- Job: joins a jib's box link to its vertical pivot spindle from below, and holds the post that ends the swing.
- Datum: the spindle's axis and the link's underside.
- Spindle: 90 mm diameter where it passes through, above a 105 mm shoulder that meets the part's underside.
- Link: 3 mm sheet, 140 mm wide, with 9 mm outside corner radii and a 91 mm hole for the spindle. A 4 mm cross wall stands inside it, 122 to 126 mm behind the axis. The link's underside ends 135 mm behind the axis.
- Stop post: a wedge standing 97 to 123 mm behind the axis, 15 mm wide at the near end and 26 mm at the far end. It starts level with the link's underside and hangs down.
- A fixed bearing housing begins 14 mm below the link.
- Loads: 23 kN sideways from the spindle; 11 kN sideways on the post, 27 mm below the link.
- 200 a year, painted jib, indoors.

Beside the spindle the 3 mm sheet keeps only 49 × 3 = 147 mm², where 23 kN gives 156 MPa before any peak at the hole, so a thicker plate has to spread it. I use 8 mm S355, laser-cut and welded to link and spindle. That leaves 6 mm above the bearing housing.

The round part is 120 mm across because the link's underside is flat for only 122 mm between its corner radii. Around the spindle's hole 15 mm of metal remains, half of it beyond the spindle's shoulder, for the weld.

A tapered tail runs back to a 30 mm radius about a point 104 mm behind the axis. The post goes through a matching wedge-shaped hole with 0.2 mm of play and is welded all round; the tail leaves about 11 mm of metal beyond its far end for that. It also reaches under the link's cross wall, which backs the sheet where the post pushes. The tail ends 1 mm short of the link's end, where a fillet finds no seat, so the weld to the link leaves out about 26 mm across the tip.

The part in CadQuery (millimetres):

```python
"""Lower collar. The stop post stands in its tail, which reaches under the link's cross wall.
Built from its underside up: the face at z = 8 lies on the link, and +x points to the rear."""

import math
import cadquery as cq

SHOULDER_BEARING = (90, 140, 32, 24, 2)
SHOULDER_BEARING_BORE = SHOULDER_BEARING[0]
SHOULDER_BLIND = 12  # degrees by which the swing ends short of half a turn, each way
RING_D = 190
RING_TOOTH_R = 123
RING_TOOTH_WIDTH = 16
COLLAR_D = 120
COLLAR_THICK = 8
POST_TAIL, POST_TAIL_R = 104, 30  # the lower collar's tail, with room for the stop post's weld
BUMPER_THICK = 5
STOP_POST_REACH = (RING_D / 2 + 2, RING_TOOTH_R)
SPINDLE_D = (SHOULDER_BEARING_BORE, 80)


def teardrop(radius, tip, tip_radius):
    """A circle about the origin, run out by tangents to a smaller circle about tip."""
    far = math.hypot(*tip)
    lean = math.acos((radius - tip_radius) / far)
    near_x, near_y = radius * math.cos(lean), radius * math.sin(lean)
    far_x, far_y = far + tip_radius * math.cos(lean), tip_radius * math.sin(lean)
    plane = cq.Plane(origin=(0, 0, 0), xDir=(tip[0], tip[1], 0), normal=(0, 0, 1))
    return (
        cq.Workplane(plane)
        .moveTo(far_x, far_y)
        .lineTo(near_x, near_y)
        .threePointArc((-radius, 0), (near_x, -near_y))
        .lineTo(far_x, -far_y)
        .threePointArc((far + tip_radius, 0), (far_x, far_y))
        .close()
    )


def collar_outline(spindle_d, tail, tail_r):
    """A collar spreads the spindle's load into the link's sheet."""
    return teardrop(COLLAR_D / 2, (tail, 0), tail_r).moveTo(0, 0).circle(spindle_d / 2 + 0.2)


def stop_post(height, play):
    """A wedge about the spindle's axis: at either end of the swing one flank lies flat on the fixed stop, a tooth with a pad on each side."""
    blind, pad = math.radians(SHOULDER_BLIND), RING_TOOTH_WIDTH / 2 + BUMPER_THICK
    flank = [(x, x * math.tan(blind) - pad / math.cos(blind)) for x in STOP_POST_REACH]
    return (
        cq.Workplane("XY")
        .polyline([(x, -y) for x, y in flank] + flank[::-1])
        .close()
        .offset2D(play, "intersection")
        .extrude(height)
        .edges("|Z")
        .fillet(1.5 + play)
    )


collar = collar_outline(SPINDLE_D[0], POST_TAIL, POST_TAIL_R).extrude(COLLAR_THICK)
collar = collar.cut(stop_post(COLLAR_THICK, 0.2))

result = collar
```
